The vertical ram of a gantry is a welded box, 300 mm square and 2,400 mm long between its end plates. This part is the wall toward the boom, which carries both guide rails.

- Side walls: 10 mm thick, full depth; this wall fits between them, 280 mm
- Rail seats: two rows of two bars, each bar 1,200 x 50 mm, 15 mm high under the rail and 20 mm at its shoulder, welded on outside along the whole length, the rows' middles 250 mm apart. They cover the seams to the side walls.
- End plates: welded on after the box is closed; their seams are filled from outside and dressed flush
- Load: up to 21 kN from a runner block 80 mm long, square to the wall, in a hard stop
- The ram is lifted at every cycle, so mass counts
- Twenty a year

Each rail's middle is 125 mm from the ram's centre, and the side wall begins at 140 mm. The load has only 15 mm to go before the side wall takes it, so a thin wall is enough.

With 10 mm of S355, 21,000 x 15 mm on a strip 80 mm long gives 236 MPa, under the yield point of 355. That counts the wall alone; the seat bar on top stiffens it further. At 2,400 x 280 mm it weighs 53 kg, and each extra millimetre would add 5 kg to every lift.

The short ends have a bevel 8 mm deep on the outer side. With the end plate it forms a groove that is filled from outside, and 2 mm remain to back the root. The long edges stay square: they are welded from inside while the box is open, and the seat bars cover them outside. The plate is laser cut, has no holes, and only its two ends are ground.

The part in OpenSCAD (millimetres):

```openscad
// Ram front.

$fn = 96;

Z_RAIL_L = 2400;
GROOVE = 8;  // depth of the 45 degree weld grooves, which open outward
RAM = 300;
RAM_WALL = 10;
RAM_IN = RAM - 2 * RAM_WALL;

// Its outer face is on top, with a weld bevel on the edges that run along Y.
module bevelled_plate(length, width, thickness, groove) {
    rotate([90, 0, 0])
        linear_extrude(height = width, center = true)
            polygon([
                [-length / 2, 0],
                [length / 2, 0],
                [length / 2, thickness - groove],
                [length / 2 - groove, thickness],
                [-length / 2 + groove, thickness],
                [-length / 2, thickness - groove]
            ]);
}

bevelled_plate(Z_RAIL_L, RAM_IN, RAM_WALL, GROOVE);
```
